Each tap-off unit has three of these contacts, 9,000 a year in all, to carry 20 A from a busway's sprung channel to a 12 AWG lead.

Take the holder's vertical axis as the datum. The channel opens 35 mm from it, takes a nominal 3 mm thickness and wants the tip 46 to 49 mm out. The contact enters it sideways with up to 50 N near the tip. The holder's window is at least 10.3 × 3.34 mm and runs from 15 to 23.8 mm out, with a bearing face round its inner end. Behind, two posts at least 8.6 mm apart hold the tail in 3.34 mm slots whose floors are 2.7 mm from the axis. The lead runs vertically through the contact's centre line, level with the axis; its bare strands, pressed tight, are about 2.1 mm across. The air is dry, up to 40 °C.

At 9,000 a year a stamping tool makes sense, so the contact is one piece of 3.04 mm half-hard copper strip, silver plated. The 10 mm wide body carries 20/30.4 = 0.66 A/mm².

The tip is 47.5 mm out. It is bevelled at 8 degrees on both faces down to a 1.5 mm land, and its corners are rounded by 1.6 mm, so that it finds the channel as it wipes in sideways. With 50 N at 42.5 mm out, 18.7 mm from the window's mouth, the edgewise stress is 935/(3.04 × 10²/6) = 18 MPa.

A shoulder 14 mm wide stops against the holder at 15 mm. The tail ends 3 mm from the axis, 0.3 mm off the slot floors, so the contact is trapped both ways. Two wings at the tail close on the strands in a ring 7.5 mm across, which fits between the posts. The joint is then soldered.

CAD program (FreeCAD, mm):

```python
"""Blade."""

from math import radians, tan

import FreeCAD as App
import Part
from FreeCAD import Vector

PLATE = 3.04  # the strip's thickness
BLADE_W = 10
BLADE_TIP = 47.5
BLADE_LAND = 1.5
BLADE_BEVEL = 8
BLADE_R = 1.6
SHOULDER_W, SHOULDER_Y, TAIL_Y = 14, 15, 3
CRIMP_D, CRIMP_BORE = 7.5, 2.1  # the tail's two wings, crimped shut on the lead's strands and then soldered

# the origin is on the lead's centre line, level with the holder's axis; the tip points to -Y
shoulder = Part.makeBox(
    SHOULDER_W, SHOULDER_Y - TAIL_Y, PLATE, Vector(-SHOULDER_W / 2, -SHOULDER_Y, -PLATE / 2)
)
shoulder = shoulder.makeFillet(BLADE_R, [e for e in shoulder.Edges if e.BoundBox.ZLength > PLATE / 2])

blade = Part.makeBox(BLADE_W, BLADE_TIP - SHOULDER_Y, PLATE, Vector(-BLADE_W / 2, -BLADE_TIP, -PLATE / 2))
tip_edges = [
    e
    for e in blade.Edges
    if e.BoundBox.ZLength > PLATE / 2 and e.CenterOfMass.y < -(BLADE_TIP + SHOULDER_Y) / 2
]
blade = blade.makeFillet(BLADE_R, tip_edges).fuse(shoulder)

# lead-in for the busbar's channel
run = (PLATE - BLADE_LAND) / 2 / tan(radians(BLADE_BEVEL))
profile = Part.makePolygon([
    Vector(-BLADE_W, -BLADE_TIP, BLADE_LAND / 2),
    Vector(-BLADE_W, run - BLADE_TIP, PLATE / 2),
    Vector(-BLADE_W, -BLADE_TIP, PLATE / 2),
    Vector(-BLADE_W, -BLADE_TIP, BLADE_LAND / 2),
])
lead_in = Part.Face(profile).extrude(Vector(2 * BLADE_W, 0, 0))
blade = blade.cut(lead_in).cut(lead_in.mirror(Vector(0, 0, 0), Vector(0, 0, 1)))

# the wings as crimped, and their seam
wings = Part.makeCylinder(CRIMP_D / 2, PLATE, Vector(0, 0, -PLATE / 2))
tail = Part.makeBox(CRIMP_D, TAIL_Y, PLATE, Vector(-CRIMP_D / 2, -TAIL_Y, -PLATE / 2))
bore = Part.makeCylinder(CRIMP_BORE / 2, 2 * PLATE, Vector(0, 0, -PLATE))
seam = Part.makeBox(0.1, CRIMP_D, 2 * PLATE, Vector(-0.05, 0, -PLATE))

result = blade.fuse(wings.fuse(tail).cut(bore).cut(seam)).removeSplitter()
Part.show(result)
```
